- Lies between the face of a control panel and the clear film that closes it. It fixes the film, keeps water out and must not press the keys.
- Positions from a point on the panel's upright middle line, 4 below its mid-height, u right and v up.
- The flat face inside the panel's bead is 133.8 wide, from v = −25.4 to 33.4.
- Four keys end flush with this face, in openings 8 square with R2 corners, at u = −27.2, −16, −4.8 and 28.5, v = −10.5. They travel 0.25.
- Round each key the face is sunk by 0.6, over an 18 square centred 1 above the key, so that what lies on it can flex.
- A display of 30.6 x 13.6 shines through at (−16, 5.5), and lamps of 3 mm at (−24, 19.5), (−8, 19.5) and (28.5, 19.5).
- Wet fingers on the film above.
- 4,000 a year.

The keys end level with the panel's face, so a film stuck straight onto it would rest on them. A layer of 0.1 mm lifts the film just clear. More would only add to the stroke before a key moves.

PET film with adhesive on both faces holds and seals in one layer, and it is thin enough to bend with the film over the sunken areas. A steel-rule die cuts outline and openings in one stroke, which suits 4,000 a year.

The outline is 133.4 mm wide, 0.2 mm inside the bead on each side. The key openings repeat the panel's 8 mm squares, so no adhesive touches a key. Between neighbouring keys 11.2 − 8 = 3.2 mm remain, enough for the die and for handling the sheet. The display gets a window of its own size, and each lamp a 4 mm hole. The border stays unbroken all round, and that is the seal.

The model, in OpenSCAD:

```openscad
// Film spacer. Adhesive on both faces: it seals the film to the bezel and leaves it free to flex over the keys.

$fn = 96;

BEZEL = [73.5, 40, 34.5, -19, -32, 10];  // half width, top, top side, low side, low, corner radius
SPACER_T = 0.1;
KEYS = [for (u = [-27.2, -16, -4.8, 28.5]) [u, -10.5]];
KEY = 8;
LAMPS = [[-24, 19.5], [-8, 19.5], [28.5, 19.5]];
DISPLAY_AT = [-16, 5.5];
DIGIT_W = 10.2;
DIGIT_H = 13.6;
eps = 0.01;

// Radius of the arc with this half chord and rise.
function arc_radius(half, rise) = (half * half + rise * rise) / (2 * rise);

// The arched outline of the control panel and of what frames it.
module shield(sizes, grow = 0) {
    half = sizes[0] + grow;
    top = sizes[1] + grow;
    top_side = sizes[2] + grow;
    low_side = sizes[3] - grow;
    low = sizes[4] - grow;
    radius = sizes[5] + grow;
    top_r = arc_radius(half, top - top_side);
    low_r = arc_radius(half, low_side - low);

    offset(r = radius) offset(delta = -radius)
        intersection() {
            translate([-half, low - 1]) square([2 * half, top - low + 2]);
            translate([0, top - top_r]) circle(top_r, $fn = 1440);
            translate([0, low + low_r]) circle(low_r, $fn = 1440);
        }
}

module rounded_rectangle(width, height, radius) {
    offset(r = radius)
        square([width - 2 * radius, height - 2 * radius], center = true);
}

module spacer() {
    difference() {
        linear_extrude(SPACER_T) shield(BEZEL, -6.8);
        translate([0, 0, -eps]) linear_extrude(SPACER_T + 2 * eps) {
            translate(DISPLAY_AT) rounded_rectangle(3 * DIGIT_W, DIGIT_H, 1.5);
            for (p = LAMPS) translate(p) circle(2);
            for (p = KEYS) translate(p) rounded_rectangle(KEY, KEY, 2);
        }
    }
}

spacer();
```
